- Lets a backpack with a pneumatic control box hang on a wall hook between sessions, with the arm suit still attached.
- Load: 3.9 kg in all, often dropped onto the hook.
- The hook is up to 12 mm thick. It must be found with one hand, so the opening should stand up above the bag.
- It joins the bag's back panel, a clear film 0.5 mm thick, at the middle of the top edge. A folded polyester tape, 0.5 mm thick, binds that edge and reaches 6 mm down the panel, under the loop. That panel lies against the wearer, so nothing hard or thick may sit there.
- Free height above the bag's top edge: 60 mm. Free depth down the panel: 35 mm.
- Indoor use.
- Quantity: 10 a year.

At rest the load is 3.9 × 9.81 = 38 N. Nylon webbing, 20 × 1 mm, carries that in two legs at about 1 N/mm², so even a hard drop is no trouble for the loop. The thin film is the weak side. Both ends therefore run 25 mm down the panel, one on the other, and are sewn over 20 × 25 mm to spread the pull. For a drop that isn't enough. If the bag falls 20 mm and is stopped within 10 mm, the pull peaks at about 2 × 38 × 30 / 10 = 230 N. On the 20 × 0.5 mm of film below the stitches that is 23 N/mm², and soft PVC tears at 15 to 20, or sooner along needle holes. So the back panel's designer is asked for a patch of PVC-coated polyester cloth, 80 mm wide, 34 mm high and 0.5 mm thick, welded to the inside of the film before the bag is sewn together. It starts 1 mm below the top edge, where the gusset butts against the film. The loop is sewn through film and patch, and not to the bare film. The panel doesn't have this patch yet, and the model below has only the loop. At the stitches the cloth takes 230 / 20 = 12 N per mm of width, and it bears about 40. The patch ends 10 mm below the stitches, where the pull has spread, at about 45°, over some 40 mm of film, at under 12 N/mm². The loop's two ends together are only about 2 mm thick against the wearer's back, or 2.5 mm with the tape, and soft.

Above the bag the legs part and rise to 52 mm. The top is folded flat, 20 mm across, with rounded corners. This gives a triangular opening that takes a 12 mm hook at its top and is easy to find by hand. It faces sideways, along the bag's top edge, while a wall hook points out from the wall, so the loop must be turned a quarter turn as it goes on. Its soft legs allow that over their 44 mm, but whether one hand manages it with the full weight is still to be tried on the first bag. A plain flat fold would lie closed and need two hands.

The piece is one length of webbing, hot-cut so that the ends don't fray, and folded. It needs no tool and no hardware.

The model, in CadQuery:

```python
"""Hang loop.

z = 0 is the bag's top edge, and the wearer is toward -x.
"""

from math import tan
import cadquery as cq

WEBBING = 1  # nylon webbing
BELT_W = 20  # standard 20 mm webbing


def ribbon(corners, thickness):
    """The edge view of webbing or sheet that runs round corners (u, v, radius)."""
    points = [cq.Vector(u, v) for u, v, _ in corners]
    half = thickness / 2

    def beside(point, direction):
        """The points to the right and to the left of the centre line."""
        across = cq.Vector(direction.y, -direction.x) * half
        return (point + across).toTuple()[:2], (point - across).toTuple()[:2]

    bends = []
    for before, corner, after, (_, _, radius) in zip(points, points[1:], points[2:], corners[1:-1]):
        u, v = (corner - before).normalized(), (after - corner).normalized()
        setback = radius * tan(u.getAngle(v) / 2)
        bends.append((beside(corner - u * setback, u), beside(corner + v * setback, v)))
    first = beside(points[0], (points[1] - points[0]).normalized())
    last = beside(points[-1], (points[-1] - points[-2]).normalized())

    side = cq.Workplane("XZ").moveTo(*first[0])
    for start, end in bends:
        side = side.lineTo(*start[0]).tangentArcPoint(end[0], relative=False)
    side = side.lineTo(*last[0]).lineTo(*last[1])
    for start, end in reversed(bends):
        side = side.lineTo(*end[1]).tangentArcPoint(start[1], relative=False)
    return side.lineTo(*first[1]).close()


band = [(0.5, -25, 0), (0.5, 8, 20), (9, 52, 5), (-11, 52, 5), (-0.6, 8, 20), (-0.6, -25, 0)]
width = BELT_W

result = ribbon(band, WEBBING).extrude(width / 2, both=True)
```
